Two steel levers swing through slots in a robot's chassis deck, and wet concrete must not follow them in. Design the seal; we need 200 a year.

Datum: deck top, directly below the levers' pivot, y forward. The slots run from y -32 to 42. The levers are 4.76 thick, centred at x ±12.6. At rest, 20 above the deck, each spans y -26.0 to 26.5; at that height it moves 6 forward and 1 back. A cross tube's underside passes 25 above the deck at y 0.

Six M5 standoffs, 7.1 in diameter, stand 2.1 above the deck at x ±33 and y -48, 4 and 56. A steel frame, 80 × 124 outside and 52 × 96 inside, centred at y 4, screws down onto them. Expect alkaline slurry, hosing and sun.

The seal must follow 6 mm of swing while gripping two flat levers, so it is a moulded rubber boot. EPDM stands alkaline water and sunlight.

The 2.5 mm flange fills the frame's outline. The standoffs stop the frame at 2.1, which squeezes the rubber by a sixth and no more. Its 8 mm holes clear the standoffs.

Above the flange the boot rises in two steps, 50 × 94 and then 40 × 76, with a 1.5 mm wall. The ledge between them flexes as the levers move. At 20 high, the top stays 5 below the cross tube.

Each lever passes a slot 0.3 smaller on every side, so the lips press on its faces and edges. Sides drafted by 3° let a simple two-part mould open at the flange's underside. Lip wear over the full swing is still to be tested.

CAD program (CadQuery, mm):

```python
"""Lever boot. Seals the deck's slots: its two lips grip the pitch levers, and its step flexes as they swing."""

import math
import cadquery as cq

T2 = 1.9
T5 = 4.76
STANDOFF_D = 7.1
SIDES = (-1, 1)
CHASSIS_Z = (140, 270)
DECK_TOP = CHASSIS_Z[1] + T2
BOOT_Y, BOOT_FLANGE, BOOT_STEPS, BOOT_WALL, BOOT_LIP = 4, (40, 62, 2.5), ((25, 47, 11), (20, 38, 20)), 1.5, 0.3  # half sizes and heights
BOOT_SCREWS = [(33 * s, BOOT_Y + y) for s in SIDES for y in (-52, 0, 52)]
ROCK_Z = 316
ROCK_POSE = 6
LEVER_EYE = (14, -136)
LIFT_LUGS_W = 30


def boot_outline(half_x, half_y, r):
    return cq.Sketch().rect(2 * half_x, 2 * half_y).vertices().fillet(r)


def boot_form(inset):
    """The boot's two steps, less a wall."""
    form = cq.Workplane("XY")
    for half_x, half_y, h in BOOT_STEPS:
        step = (
            cq.Workplane("XY", origin=(0, BOOT_Y, 0))
            .placeSketch(boot_outline(half_x - inset, half_y - inset, 8 - inset))
            .extrude(h - inset, taper=3)
        )
        form = form.union(step)
    return form


def lever_edge(base_x, side, height):
    """Where the rocked lever's flank, from its base point tangent to its eye, crosses a height."""
    u, v = LEVER_EYE[0] - base_x, LEVER_EYE[1]
    rock = math.radians(-ROCK_POSE)
    angle = math.atan2(v, u) + side * math.asin(14 / math.hypot(u, v)) + rock
    return base_x * math.cos(rock) + (height - base_x * math.sin(rock)) / math.tan(angle)


half_x, half_y, thick = BOOT_FLANGE
top = DECK_TOP + BOOT_STEPS[1][2] - ROCK_Z
ends = [lever_edge(29 * s, s, top) for s in SIDES]

flange = (
    cq.Workplane("XY", origin=(0, BOOT_Y, 0))
    .placeSketch(boot_outline(half_x, half_y, 8))
    .extrude(thick)
)
lips = (
    cq.Workplane("XY", origin=(0, sum(ends) / 2, 0))
    .rarray(LIFT_LUGS_W - T5, 1, 2, 1)
    .rect(T5 - 2 * BOOT_LIP, ends[1] - ends[0] - 2 * BOOT_LIP)
    .extrude(30)
    .edges("|Z")
    .fillet(0.5)
)
screws = cq.Workplane("XY").pushPoints(BOOT_SCREWS).circle((STANDOFF_D + 0.9) / 2).extrude(thick)

result = flange.union(boot_form(0)).cut(boot_form(BOOT_WALL)).cut(lips).cut(screws)
```
